A router's connector box is a steel channel, 87 mm wide inside, with inner bend radii of 1.5 mm. Its floor is 1.5 mm thick, and its rim is 70 mm above the floor's outside. The part closes one end, and a second one divides the mains room from the signal room, so 24 are needed a year. Each must seal against dust all round and give the lid something to hold to, level with the rim. The lid's 3.5 mm tapping screws come down at 25 mm either side of the middle, 9 mm in from the wall's outer face, through a foam gasket. The box is painted and hangs in wood dust.

The wall is laser-cut from 1.5 mm DC01 sheet, which can be seam-welded to the channel and painted with it. It is 87 mm wide to fill the channel, and its two lower corners are rounded to 1.5 mm so that they follow the bends. Without that, the corners would hold the wall off the floor.

The top edge is folded over into a flange, flush with the rim at 70 mm. It gives the gasket a flat land and takes the lid's screws, so no separate brackets are welded in. The flange reaches 16 mm from the wall's outer face, which leaves over 5 mm of metal beyond the screw holes.

The two holes are 2.7 mm, for 3.5 mm tapping screws to cut their own thread. There are no other openings, so the same piece serves as end and as partition.

The model, in FreeCAD:

```python
"""Box wall. It lies with its outer face on z = 0; y runs from the outside of the channel's floor up to the rim."""

import math
import FreeCAD as App
import Part
from FreeCAD import Vector

RIGHT = Vector(1, 0, 0)
FRONT = Vector(0, -1, 0)
SIDES = (1, -1)
BOX_H = 90
BOX_DEEP = 70
BOX_T = 1.5
WALL_FLANGE = 16
LID_SCREW_IN = 9
LID_SCREW_Y = 25

WALL_HALF = BOX_H / 2 - BOX_T
WALL_FLAT = BOX_DEEP - 2 * BOX_T


def at(y, z):
    """A point of the wall's section, at its left end."""
    return Vector(-WALL_HALF, y, z)


def bend(r):
    """A quarter arc of the fold, from the flat sheet to the flange."""
    centre = 2 * BOX_T
    k = r * math.sqrt(0.5)
    return Part.Arc(
        at(WALL_FLAT, centre - r),
        at(WALL_FLAT + k, centre - k),
        at(WALL_FLAT + r, centre),
    ).toShape()


# the sheet and its flange in one section
outline = [
    Part.makeLine(at(BOX_T, 0), at(WALL_FLAT, 0)),
    bend(2 * BOX_T),
    Part.makeLine(at(BOX_DEEP, 2 * BOX_T), at(BOX_DEEP, WALL_FLANGE)),
    Part.makeLine(at(BOX_DEEP, WALL_FLANGE), at(BOX_DEEP - BOX_T, WALL_FLANGE)),
    Part.makeLine(at(BOX_DEEP - BOX_T, WALL_FLANGE), at(BOX_DEEP - BOX_T, 2 * BOX_T)),
    bend(BOX_T),
    Part.makeLine(at(WALL_FLAT, BOX_T), at(BOX_T, BOX_T)),
    Part.makeLine(at(BOX_T, BOX_T), at(BOX_T, 0)),
]
section = Part.Face(Part.Wire(outline))
wall = section.extrude(RIGHT * (2 * WALL_HALF))

# the two upright edges at the channel's floor
corners = [
    e for e in wall.Edges
    if abs(e.CenterOfMass.y - BOX_T) < 1e-4 and e.Length < 2 * BOX_T
]
wall = wall.makeFillet(BOX_T, corners)

holes = [
    Part.makeCylinder(2.7 / 2, BOX_T, Vector(s * LID_SCREW_Y, BOX_DEEP, LID_SCREW_IN), FRONT)
    for s in SIDES
]

result = wall.cut(holes).removeSplitter()
Part.show(result)
```
